Four of these hold the two steel chassis plates of an indoor robot apart.

- The lower plate is 3 mm thick with its upper face at z = 28. The upper one is 6 mm thick with its underside at z = 194.
- Both plates have 6.6 mm holes on the post's axis. M6 × 16 screws enter from outside at both ends.
- Worst load: the full robot resting on one post, 900 N in compression.
- A tyre turns close by, so stay within 10 mm of the axis.
- The assembler must be able to hold the post while tightening either screw.
- Indoors, above floors that are mopped. 6,000 a year.

The distance between the plates fixes the length at 194 - 28 = 166 mm. Hexagon bar, 14 mm across flats, brings its own spanner flats, so the post needs no milling. It reaches 8.1 mm from the axis at its corners, inside the 10 mm allowed. Aluminium 6061-T6 doesn't rust over wet floors and machines quickly.

Strength hardly matters. The least area is the round seat at each end, 133 - 34 = 99 mm² round the plate's hole, so 900 N gives 9 MPa.

The bar is sawn, faced and chamfered on a lathe, which makes both ends square and leaves a round seat of 13 mm. Each end is tapped M6, 16 mm deep. The lower screw reaches 13 mm in and the upper one 10 mm, so neither bottoms. Both ends are alike, and the post can't be fitted upside down.

CAD program (build123d, mm):

```python
"""Chassis post; z = 0 is its lower end, which stands at z = 28 in the robot."""

from build123d import *

SKY = 1040  # far enough to cut right through
PITCH = {3: 0.5, 4: 0.7, 6: 1, 10: 1.5}  # ISO 261 coarse
PLATE_Z = 25
PLATE_T = 3
UPPER_Z = 194
PLATE_TOP = PLATE_Z + PLATE_T
POST_H, POST_FLATS, POST_TAP = UPPER_Z - PLATE_TOP, 14, 16
CHAMFER = 0.5


def figure(points, radii=None, grow=0):
    """A flat figure with straight sides; radii: {corner's index: radius}."""
    with BuildSketch() as sketch:
        with BuildLine():
            Polyline(*points, close=True)
        make_face()
        for i, r in (radii or {}).items():
            fillet(sketch.vertices().sort_by_distance((*points[i], 0))[0], r)
        if grow:
            offset(amount=grow, kind=Kind.INTERSECTION)
    return sketch.face()


def holes(plane, points, d, depth=None):
    """Holes square to the plane: right through, or so deep behind it."""
    with BuildSketch(plane) as sketch:
        with Locations(*points):
            Circle(d / 2)
    extrude(sketch.sketch, amount=-depth if depth else SKY, both=not depth, mode=Mode.SUBTRACT)


def drill_depth(d, depth):
    """How deep the tap drill goes under a blind thread."""
    return depth + 2 * PITCH[d]


def tapped(plane, points, d, depth):
    holes(plane, points, d, depth)
    holes(plane, points, d - PITCH[d], drill_depth(d, depth))


def turned(profile):
    """A ring or shaft about Z, from its half section (radius, z)."""
    return Solid.revolve(Plane.XZ * figure(profile), 360, Axis.Z)


flats = POST_FLATS
length = POST_H
thread = 6
depth = POST_TAP

r, run = flats / 2 - CHAMFER, flats / 4
with BuildPart() as part:
    with BuildSketch():
        RegularPolygon(flats / 2, 6, major_radius=False)
    extrude(amount=length)
    add(turned([(0, 0), (r, 0), (r + run, run), (r + run, length - run), (r, length), (0, length)]), mode=Mode.INTERSECT)
    for end in (Plane.XY.offset(length), Plane.XY.reverse()):
        tapped(end, [(0, 0)], thread, depth)

result = part.part
```
